- Two of these tie an upright post to a flat foot plate. The post carries a machine's monitor, keyboard tray and signal lamp.
- Post: round tube, 60 mm outside, upright.
- Foot plate: upright, 72 mm wide, with its face 47 mm from the post's axis.
- The two pieces sit 80 mm apart in height, and the post passes through both.
- Worst load: someone pushes the monitor's top edge with 100 N, 709 mm above the lower piece. That puts about 890 N on the upper one, toward or away from the plate.
- The joint is permanent. Operators see it, indoors.
- 400 a year.

The piece has to grip a tube all round and end in a straight edge against a plate. A flat ring with one square side does both, and both joints can be welded. So it is laser-cut from 4 mm mild steel, which welds readily to a steel tube and plate.

The bore is 60.3 mm: the tube slides through with 0.3 mm of play, which the weld closes. The straight edge lies 47 mm from the bore's centre and is 70 mm long, 1 mm inside the foot plate on each side. The fillets run along the top and underside of this edge; the 1 mm beside its ends is too narrow for one. The far end is rounded to follow the post.

The weakest section is beside the bore, with 4.85 mm left on each side. There 890 N over 2 × 4.85 × 4 mm gives 23 MPa, against a yield of 235 MPa.

The model, in FreeCAD:

```python
"""Mast foot lug."""

import FreeCAD as App
import Part
from FreeCAD import Vector

HALF_D = 833
MAST_Y = -890
MAST_D = 60
MAST_FOOT_T = 10
CONSOLE_T = 4


def make_mast_lug(reach):
    """A ring round the mast, with a straight edge that a plate is welded to."""
    half = MAST_D / 2 + 5
    lug = Part.makeBox(2 * half, reach + half, CONSOLE_T, Vector(-half, -half, 0))
    corners = [
        e for e in lug.Edges
        if abs(abs(e.CenterOfMass.x) - half) < 0.01 and abs(e.CenterOfMass.y + half) < 0.01
    ]
    lug = lug.makeFillet(half - 1, corners)
    return lug.cut(Part.makeCylinder((MAST_D + 0.3) / 2, CONSOLE_T))


FOOT_REACH = -HALF_D - MAST_FOOT_T - MAST_Y

result = make_mast_lug(FOOT_REACH)
Part.show(result)
```
